The sheet-steel deck of a bench machine has a long slot, and its free edges need support from below between two pedestals. Taking the deck's underside as zero, each pedestal's side has two M4 threads, 10 and 20 mm down, and the two pairs are 505.9 mm apart, each in the middle of a pedestal 15.9 thick; a servo drive's case reaches up to 27.8 mm below the deck. Someone leaning on the deck may put 100 N on the middle of one support, and two supports per machine make 300 a year.

This is a short beam, so I look for a stock section that stands upright under the deck. Flat bar of 25.4 × 6.35 mm in 6061-T6 leaves 2.4 mm above the drive. With 100 N in the middle of 506 mm it bends 0.45 mm and sees 100 × 506 / 4 / 683 = 19 MPa. Laid flat, the same bar would bend 16 times as much, over 7 mm.

It is sawn to 521.8 mm, so that it ends flush with the pedestals' outer faces, and drilled in a jig with two 4.5 mm holes at each end. Two screws per end keep it from turning. The top edge stays as it comes from the mill and carries the deck along its whole length. There is nothing to machine but holes, and inside the casing it needs no coating.

The part in CadQuery (millimetres):

```python
"""Deck bar."""

import cadquery as cq

CLEAR = {3: 3.4, 4: 4.5, 5: 5.5, 6: 6.6, 8: 9}
BED_L = 490
Y_MID = 316
PEDESTAL_T = 15.88
PEDESTAL_Y = [Y_MID + s * (BED_L + PEDESTAL_T) / 2 for s in (-1, 1)]
DECK_BAR, DECK_BAR_SCREW_Z = (BED_L + 2 * PEDESTAL_T, 6.35, 25.4), (-20, -10)  # carries the deck beside its slot; z from its top


def make_deck_bar():
    length, t, height = DECK_BAR
    return (
        cq.Workplane("YZ", origin=(-t / 2, 0, 0))
        .moveTo(0, -height / 2)
        .rect(length, height)
        .pushPoints([(y - Y_MID, z) for y in PEDESTAL_Y for z in DECK_BAR_SCREW_Z])
        .circle(CLEAR[4] / 2)
        .extrude(t)
    )


result = make_deck_bar()
```
